Two coils magnetise a mains milling motor, one round each pole. Each needs 58 turns and carries 4.9 A, cooled by a fan. Sizes in mm: x rearward from the tool's front face, y from the axis toward the pole, z across.

- Stator iron: x = 62 to 129, bore 38.2. The pole is 23 wide. Beside it lie pockets between radii 19.9 and 24, as far as y = 19.
- Screw bosses of radius 3.3 stand behind the iron at y = 0, z = 23.2 and -23.2.
- Rotor: 37.5 diameter, turning at up to 25,000 rpm.
- Ahead, a plastic air guide ends at x = 53.6. Behind, the housing's wall begins at x = 139.
- Past one of the coils, from x = 77 rearward, slides a switch rod whose inner face is 25.3 from the axis. Both coils must be the same.
- A thermistor, 2.5 diameter and 8 long, must sense the winding's heat.
- 40,000 coils a year.

Each side of the coil has about 72 mm2 of pocket. With 0.75 mm enamelled copper, 58 turns take 58 x 0.442 = 26 mm2, or 36 percent. But at mains voltage enamel alone mustn't lie on the iron's edges. So I've asked the stator's designer for 0.25 mm of insulation in the pockets and on the iron's end faces before winding, and the coil stands back by as much. That takes about 10 mm2 of each pocket and makes it 25.6 / 62 = 41 percent, which a needle can still wind in place. The current density is 4.9 / 0.442 = 11 A/mm2. Only fan cooling allows that, so a heat run must confirm it.

The sides stop 4 mm from the middle plane, clear of the screw bosses.

After winding, both ends are pressed to shape. Their 39 mm bore keeps loose turns 0.75 mm away from the rotor. The front end reaches 6.5 mm from the iron and spreads to a radius of 27.5 mm. At the rear the switch rod is in the way, so I hold that end to a radius of 24.8 mm, which clears the rod by 0.5 mm, and let it reach 8.5 mm from the iron to find room for the same wire. It still ends 1.5 mm short of the housing's wall.

In a pocket in the rear end, 2.6 mm wide and 8 mm deep, the thermistor would have copper all round it, but the turns don't fit past it. Behind the insulation the end's section is 5.3 x 8.25 = 44 mm2, and the pocket would take 2.6 x 8 = 21 mm2 of it. That leaves 23 mm2 for nearly all the turns, and with their enamel the 58 take 31 mm2.

So the rear end is solid, and the thermistor is bonded with resin to its outside, on the coil away from the switch rod. It reaches a radius of 24.8 + 2.5 = 27.3 mm there, inside a housing bore of 28.5 mm radius. The heat run must also show how far it lags behind the copper.

Even without a pocket the rear end is tight, and it sets the wire. Wire of 0.812 mm is about 0.88 mm thick over its enamel, so even in neat rows only 6 x 9 = 54 turns would fit. Wire of 0.75 mm is about 0.82 mm thick, and 58 turns take 31 mm2, some 70 percent of the room. The first coils must show that pressing leaves the enamel whole. If it doesn't, 0.71 mm wire eases the fit, at 4.9 / 0.396 = 12 A/mm2.

The model, in build123d:

```python
"""Field coil."""

from build123d import *

CUT, KEEP = Mode.SUBTRACT, Mode.INTERSECT
BULKHEAD = 141.5
STACK_X = 62
STACK_L = 67
STACK_END = STACK_X + STACK_L
STATOR_R = 30
STATOR_FLAT = 25
YOKE = 6
HORN = 0.8
POLE_W = 23
TIE_Z = 23.2
COIL_Y, FRONT_HEAD, REAR_HEAD = 4, (-6.5, 55, 39), (8.5, 49.6, 39)  # the field coils' formed ends as reach from the iron, outside, bore
ROTOR_R = 18.75
AIR_GAP = 0.35
LINER = 0.25  # insulation in the stator's pockets and on its end faces


def turned(*points):
    """The solid of revolution about X with this outline of (x, radius)."""
    with BuildPart() as solid:
        with BuildSketch():
            Polygon(*points, align=None)
        revolve(axis=Axis.X)
    return solid.part


def ring(x, length, d, bore=0):
    return turned((x, bore / 2), (x + length, bore / 2), (x + length, d / 2), (x, d / 2))


def block(xs, ys, zs):
    return Solid.make_box(xs[1] - xs[0], ys[1] - ys[0], zs[1] - zs[0], Plane((xs[0], ys[0], zs[0])))


def across(x):
    """Sketch plane square to the spindle, in (y, z)."""
    return Plane.YZ.offset(x)


def side(height):
    """Sketch plane in (x, z), at y = -height."""
    return Plane.XZ.offset(height)


def coil_room():
    """Section of the two sides of the field coil at +y, inside the insulation."""
    with BuildSketch() as room:
        Circle(STATOR_R - YOKE - LINER)
        Circle(ROTOR_R + AIR_GAP + HORN + LINER, mode=CUT)
        Rectangle(2 * STATOR_R, POLE_W + 2 * LINER, mode=CUT)
        Rectangle(STATOR_FLAT - YOKE - LINER, 2 * STATOR_R, align=(Align.MIN, Align.CENTER), mode=KEEP)
    return room.sketch


with BuildPart() as coil:
    with BuildSketch(across(STACK_X - LINER)):
        add(coil_room())
    extrude(amount=STACK_L + 2 * LINER)
    for head, end, xs in (ring(STACK_X, *FRONT_HEAD), 0, (0, STACK_X - LINER)), (ring(STACK_END, *REAR_HEAD), -1, (STACK_END + LINER, BULKHEAD)):
        add(head.fillet(2, head.faces().sort_by(Axis.X)[end].edges()) & block(xs, (0, STATOR_R), (-TIE_Z, TIE_Z)))
    split(bisect_by=side(-COIL_Y), keep=Keep.BOTTOM)

result = coil.part
```
